A small tracked show robot needs a cover over the front half of its deck. It hides the control board and the tops of the tracks, and must come off forwards by itself so the board can be reached.

Datum: deck's top face, at the centre of the column; y is negative toward the front.

- Column: 56 wide, 40 deep, rising through the cover.
- Deck: 130 wide, front edge at y = -146, with 3.2 mm holes at x = ±56, y = -24 and -70, reached from below.
- Tracks: out to x = ±115, tops 3 below the datum.
- Board: 92 x 80, centred at y = -72; its wires rise to 32 above the deck near the middle.
- Rear cover meets it at y = 0. There it is 240 wide and 35 high, 37 over the middle 96, with its top corners bevelled by 5 and its lower edge 3 below the datum. A collar round the column tapers from 84 x 76 at 37 through 72 x 60 at 73 to 66 x 52 at its top, 83 up.
- Load: handling and knocks, indoors.
- 10 a year.

This is a large, light cover with many slopes, and ten a year don't justify a mould. I sinter it in PA12 and paint it, with a 1.6 mm skin because it carries nothing.

The section at the seam follows the rear cover, and I stop 0.2 mm short of y = 0 so the halves don't bind. The underside is open, which lets the cover pass over board and tracks. The roof drops over the front 50 mm to a lip 17 mm above the deck. Under the raised middle the ceiling is 35.4 mm above the deck, so the wires clear it by about 3 mm.

Four 9 mm posts stand on the deck at the given holes, with 2.3 mm pilots for tapping screws from below. A rib 3 mm wide, standing 8.4 mm below the ceiling, joins the posts on each side and stiffens the flat roof. The collar is open at the seam, so the cover slides straight off the column.

The model, in CadQuery:

```python
"""Hull front. x and y are the brief's; z counts from the floor, so the datum, the deck's top face, is at DECK_Z = 69.
Both halves of the hull are built, and the last step keeps the front one."""

import cadquery as cq

WALL, SKIN = 2, 1.6  # of printed pieces; of the large covers, which carry nothing
SLIP = 0.2
PILOT = 2.3
PILOT_DEEP = 9
SEAM_W, SEAM_DEEP = 1.2, 0.6  # panel lines
STOP_HOLE = 16.2
DECK_Z = 69
DECK_HALF_W = 65
HULL_HALF_W, HULL_HALF_L, HULL_Z = 120, 150, (66, 104)
HULL_LIP, GLACIS_RUN, SPINE_HALF, SPINE_H = 86, 50, 48, 2
HULL_RIB_X, HULL_POSTS_Y = 56, {"front": (-70, -24), "rear": (24, 126)}
HULL_POSTS = [(x, y) for x in (-HULL_RIB_X, HULL_RIB_X) for half in HULL_POSTS_Y.values() for y in half]
COLLAR_TOP = 152
STOP_AT = (0, 100)
COLUMN_HALF_W = 28
COLUMN_HALF_D = 20
Z = cq.Vector(0, 0, 1)


def both(half):
    return -half, half


def about(middle, size):
    return middle - size / 2, middle + size / 2


def octagon(x, y, corner):
    return [(x[0] + corner, y[0]), (x[1] - corner, y[0]), (x[1], y[0] + corner), (x[1], y[1] - corner), (x[1] - corner, y[1]), (x[0] + corner, y[1]), (x[0], y[1] - corner), (x[0], y[0] + corner)]


def inset(outline, by):
    """An anticlockwise outline with every side moved inward."""
    moved = []
    for before, here, after in zip(outline[-1:] + outline[:-1], outline, outline[1:] + outline[:1]):
        a, b = (Z.cross(cq.Vector(q) - cq.Vector(p)).normalized() for p, q in ((before, here), (here, after)))
        corner = cq.Vector(here) + (a + b) * (by / (1 + a.dot(b)))
        moved.append((corner.x, corner.y))
    return moved


def block(x, y, z):
    return cq.Workplane("XY", origin=(x[0], y[0], z[0])).box(x[1] - x[0], y[1] - y[0], z[1] - z[0], centered=False)


def prism(plane, span, outline):
    return cq.Workplane(plane).workplane(offset=span[0]).polyline(outline).close().extrude(span[1] - span[0])


def facets(plane, rows):
    """A faceted body through outlines that stand parallel to a plane."""
    plane = cq.Plane.named(plane)
    wires = [cq.Wire.makePolygon([plane.toWorldCoords((u, v, level)) for u, v in outline], close=True) for level, outline in rows]
    return cq.Workplane(obj=cq.Solid.makeLoft(wires, ruled=True))


def hull_side(top, inside=0):
    outline = [(-HULL_HALF_L, HULL_Z[0] - inside), (HULL_HALF_L, HULL_Z[0] - inside), (HULL_HALF_L, top - 12), (HULL_HALF_L - 15, top), (GLACIS_RUN - HULL_HALF_L, top), (-HULL_HALF_L, HULL_LIP + top - HULL_Z[1])]
    return inset(outline, inside)


top, edge = HULL_Z[1] + SPINE_H, 5
inner, knee = HULL_HALF_W - SKIN, HULL_HALF_W - edge - 0.8

hull = (
    facets("YZ", [(-HULL_HALF_W, hull_side(HULL_Z[1] - edge)), (edge - HULL_HALF_W, hull_side(HULL_Z[1])), (HULL_HALF_W - edge, hull_side(HULL_Z[1])), (HULL_HALF_W, hull_side(HULL_Z[1] - edge))])
    .union(prism("YZ", both(SPINE_HALF), hull_side(top)))
    .union(facets("XY", [(top, octagon(both(42), both(38), 10)), (COLLAR_TOP - 10, octagon(both(36), both(30), 6)), (COLLAR_TOP, octagon(both(33), both(26), 4))]))
    .cut(facets("YZ", [(-inner, hull_side(HULL_Z[1] - 4.2, SKIN)), (-knee, hull_side(HULL_Z[1], SKIN)), (knee, hull_side(HULL_Z[1], SKIN)), (inner, hull_side(HULL_Z[1] - 4.2, SKIN))]))
    .cut(prism("YZ", both(SPINE_HALF - SKIN), hull_side(top, SKIN)))
    .cut(facets("XY", [(top - SKIN, octagon(both(40), both(36), 9)), (COLLAR_TOP - 10, octagon(both(34), both(28), 5)), (COLLAR_TOP - WALL, octagon(both(31), both(24), 3))]))
    .cut(block(both(COLUMN_HALF_W + 0.4), (-COLUMN_HALF_D - 2, COLUMN_HALF_D + 0.4), (top, COLLAR_TOP)))
    .cut(block(both(DECK_HALF_W), (-HULL_HALF_L, WALL - HULL_HALF_L), (HULL_Z[0], DECK_Z + 1)))  # the deck's front edge shows here
)
for x in both(SPINE_HALF):  # the spine's edges run on down the lip
    hull = hull.cut(prism("XY", (HULL_Z[0], HULL_LIP), [(x - SEAM_W / 2, -HULL_HALF_L), (x + SEAM_W / 2, -HULL_HALF_L), (x, SEAM_DEEP - HULL_HALF_L)]))

hull = hull.union(block(both(17), about(STOP_AT[1], 34), (top - WALL, top)))
for y in about(STOP_AT[1], 34):  # ribs under the rear half's stop button; the last step cuts them away
    hull = hull.union(block(both(HULL_RIB_X), about(y, WALL + 1), (HULL_Z[1] - 10, HULL_Z[1] - 1)))
    hull = hull.union(block(both(SPINE_HALF - 1), about(y, WALL + 1), (HULL_Z[1] - 1, top - 1)))
for x in both(HULL_RIB_X):
    hull = hull.union(block(about(x, WALL + 1), (GLACIS_RUN - HULL_HALF_L, HULL_HALF_L - 20), (HULL_Z[1] - 10, HULL_Z[1] - 1)))

posts = cq.Workplane("XY", origin=(0, 0, DECK_Z)).pushPoints(HULL_POSTS)
hull = (
    hull.union(posts.circle(9 / 2).extrude(HULL_Z[1] - 1 - DECK_Z))
    .cut(cq.Workplane("XY", origin=(0, 0, DECK_Z)).pushPoints(HULL_POSTS).circle(PILOT / 2).extrude(PILOT_DEEP))
    .cut(cq.Workplane("XY", origin=(*STOP_AT, top - WALL)).circle(STOP_HOLE / 2).extrude(WALL))
    .intersect(block(both(HULL_HALF_W), (-HULL_HALF_L, -SLIP), (HULL_Z[0], COLLAR_TOP)))
)

result = hull
```
